Each wheel of a heavy skate needs a toothed, rotating support on a fixed 40 mm axle. Distances run outward along the axle from the gear case's inner face.

- Gear room: 0 to 36. Mating gears, module 3, 20°, both shifted +0.3: 24 teeth at 84 centres and, on half of the pieces, 18 teeth at 75.
- Shaft seal with an 85 lip: 36 to 45. Case ends at 51.
- Taper roller bearings, 68 outside, 19 wide: 2.5 to 21.5 and 112 to 131. A 56 mm axle nut follows, up to 142.
- Wheel: bore 80, from 53 to 134, with a 14 mm keyway. Beyond it a recess of 100 diameter runs to 143. A fixed plate stands at 146.

The wheel carries 31 kN at 98 and up to 21 kN sideways. The pinion's tooth force peaks at 26 kN. Turning speed is 19 rpm. 1,200 a year; all four positions take the same piece.

Torque enters at the teeth and leaves at the wheel, so gear and hub are one piece and need no joint between them. It is turned from 16MnCr5, hobbed, case-hardened on teeth and seal land, and ground.

Both centre distances give 32 teeth. The mating gears are shifted out by 0.3, so this one is shifted in by 0.3 and the centres stay standard. The face is 32 wide, with 2 free on each side. The seal land is 85, just below the 86.7 root diameter, so the hob runs out freely.

The land ends in a shoulder at the wheel. From there the hub is 80.07, a 0.07 press fit. A keyway 5.5 deep takes a 14 × 9 × 50 key and leaves 4 of wall over the 61 bore. A groove of 76.5 outside the wheel takes a retaining ring; it bears 71 kN against 21.

Seats for the bearing cups are 0.03 tight. The nose is bored to 69, so the outer cup and the axle nut pass.

The part in CadQuery (millimetres):

```python
"""Axle gear. z runs outward along the axle; z = 0 is the toothed end, 2 outward of the gear case's inner face.
HUB_END and the names in _X count from the skate's middle; the gear case's inner face lies there at ROOM_X = 152."""

from math import acos, atan2, cos, hypot, pi, radians, sin, tan
import cadquery as cq

PLATE = 12
WEB_X = 123
SHIM_T = 2
LEAD = 0.5  # lead-in chamfer of bores and spigots
WHEEL_W = 90
WHEEL_X = 205
RECESS_DEPTH = 9
MODULE, PRESSURE, BACKLASH, SHIFT = 3, 20, 0.12, 0.3  # pinion and idler are shifted out by as much as the axle gears are shifted in
GEAR_TEETH = 32
GEAR_W = 32
PRESS = 0.03
WHEEL_PRESS = 0.07
CASE_X = WEB_X + PLATE + SHIM_T
CASE_PLATE = 15
CASE_ROOM = 36
ROOM_X = CASE_X + CASE_PLATE
GEAR_X = ROOM_X + (CASE_ROOM - GEAR_W) / 2
BEARING_D = 68
BEARING_W = 19
SUPPORT_T = 2.5
HUB_D, HUB_BORE, HUB_END, NOSE_BORE = 80, 61, 283, 69  # the outer bearing ends at HUB_END; the hub's nose runs on past it
CLIP_GROOVE_D = 76.5
CLIP_GROOVE_W = 2.65
CLIP_COLLAR = 5.35
CLIP_X = WHEEL_X + WHEEL_W - RECESS_DEPTH
SEAL_BORE = 85
KEY_W = 14
KEY_H = 9
KEY_L = 50
KEY_SUNK = 5.5
KEY_X = 235


def turned(points):
    """Revolves a half section, given as (radius, z), about the z axis."""
    return cq.Workplane("XZ").polyline(points).close().revolve(360, (0, 0, 0), (0, 1, 0))


def gear_outline(teeth, shift):
    """Hobbed spur gear with a tooth on the x axis: involute flanks, and the roots that the hob's rounded tip leaves."""
    alpha, pitch = radians(PRESSURE), MODULE * teeth / 2
    base, tip, nose = pitch * cos(alpha), pitch + (1 + shift) * MODULE, 0.3 * MODULE
    half = (pi * MODULE / 2 - BACKLASH) / 2 + shift * MODULE * tan(alpha)
    sunk = (1.25 - shift) * MODULE - nose
    side = half + sunk * tan(alpha) + nose / cos(alpha)
    fillet_points = []
    for k in range(6):
        lean = (pi / 2 - alpha) * k / 5
        rolled = sunk * tan(lean)
        x, y = pitch - sunk - nose * cos(lean), -rolled - nose * sin(lean)
        fillet_points.append((hypot(x, y), atan2(y, x) + (side + rolled) / pitch))
    start = fillet_points[-1][0]
    radii = [start + (tip - start) * (k / 5) ** 1.5 for k in range(6)]
    flank_points = [fillet_points[-1]] + [(r, half / pitch + tan(alpha) - alpha - tan(acos(base / r)) + acos(base / r)) for r in radii[1:]]
    root, edge = fillet_points[0]

    outline = cq.Workplane("XY").moveTo(root * cos(edge), -root * sin(edge))
    for k in range(teeth):
        def at(r, angle, way=1):
            return r * cos(2 * pi * k / teeth + way * angle), r * sin(2 * pi * k / teeth + way * angle)
        outline = (
            outline
            .spline([at(r, a, -1) for r, a in fillet_points[1:]], includeCurrent=True)
            .spline([at(r, a, -1) for r, a in flank_points[1:]], includeCurrent=True)
            .threePointArc(at(tip, 0), at(*flank_points[-1]))
            .spline([at(r, a) for r, a in flank_points[-2::-1]], includeCurrent=True)
            .spline([at(r, a) for r, a in fillet_points[-2::-1]], includeCurrent=True)
            .threePointArc(at(root, pi / teeth), at(root, 2 * pi / teeth - edge))
        )
    return outline.close()


HUB_STEPS = tuple(x - GEAR_X for x in (ROOM_X + SUPPORT_T + BEARING_W, WHEEL_X, HUB_END - BEARING_W, HUB_END, CLIP_X, CLIP_X + CLIP_GROOVE_W + CLIP_COLLAR))

land, hub, seat, bore, nose = SEAL_BORE / 2, (HUB_D + WHEEL_PRESS) / 2, (BEARING_D - PRESS) / 2, HUB_BORE / 2, NOSE_BORE / 2
a, b, c, mouth, groove, end = HUB_STEPS

body = turned([(0, GEAR_W), (land, GEAR_W), (land, b - LEAD), (land - LEAD, b), (hub, b), (hub, groove), (CLIP_GROOVE_D / 2, groove),
               (CLIP_GROOVE_D / 2, groove + CLIP_GROOVE_W), (hub, groove + CLIP_GROOVE_W), (hub, end - 1), (hub - 1, end), (0, end)])
hollow = turned([(0, 0), (seat + LEAD, 0), (seat, LEAD), (seat, a), (bore, a), (bore, c), (seat, c), (seat, mouth - LEAD),
                 (nose, mouth), (nose, end), (0, end)])
keyway = (
    cq.Workplane("YZ", origin=(HUB_D / 2 - KEY_SUNK, 0, KEY_X - GEAR_X))
    .slot2D(KEY_L, KEY_W, 90)
    .extrude(KEY_H)
)

result = gear_outline(GEAR_TEETH, -SHIFT).extrude(GEAR_W).union(body).cut(hollow).cut(keyway)
```
